A profile rail has to lie dead straight on a welded tube girder, and the tube's wall is too thin and too uneven for it. Design the strip between them.

The girder's top is 100 mm wide with 4 mm walls; holes may be opened in it under the rail's screws. The rail is 28 mm wide and 1640 long, with M8 screws every 80 mm, the first 20 mm from its end. The screws reach 11 mm below the rail. Its underside must end up 9.5 mm above the girder's top. This rail is set parallel to another one, so it needs nothing to lean against sideways.

Guide blocks press or lift with up to 2 kN each. The frame is welded, stress relieved and milled as a whole. 120 a year.

Welding will pull the girder out of true, so the seat can only be made afterwards. The strip starts as 50 x 15 flat bar of S235, sawn to 1640 mm and welded on. After stress relief its top is milled down to 9.5 mm; the 5.5 mm of stock covers the girder's bow over that length.

At 50 mm it leaves 11 mm beside the rail on each side, and 25 mm of girder beyond it for the welds.

Twenty-one M8 threads at 80 mm go right through. The 9.5 mm left gives 7.6 turns, and even if one screw took the whole 2 kN lift, its core would see about 60 MPa. Screw tips and tap run out into the girder's holes.

Its top is flat from edge to edge, with no shoulder, since this rail is lined up from the other one.

CAD program (OpenSCAD, mm):

```openscad
// Y rail pad.

$fn = 96;
eps = 0.01;

guide_30_pitch = 80;  // ISO 12090 size 30
y_rail_long = 1640;
y_pad_w = 50;
y_pad_long = y_rail_long;
y_pad_seat = 9.5;
tap = 8;

function row(count, pitch, mid = 0) =
    [for (k = [0 : count - 1]) mid + (k - (count - 1) / 2) * pitch];

function rail_row(pitch, long, mid = 0) =
    row(floor((long - 18) / pitch) + 1, pitch, mid);

module y_rail_pad() {
    difference() {
        translate([-y_pad_w / 2, -y_pad_long / 2, 0])
            cube([y_pad_w, y_pad_long, y_pad_seat]);

        for (y = rail_row(guide_30_pitch, y_rail_long))
            translate([0, y, -eps])
                cylinder(d = tap, h = y_pad_seat + 2 * eps);
    }
}

y_rail_pad();
```
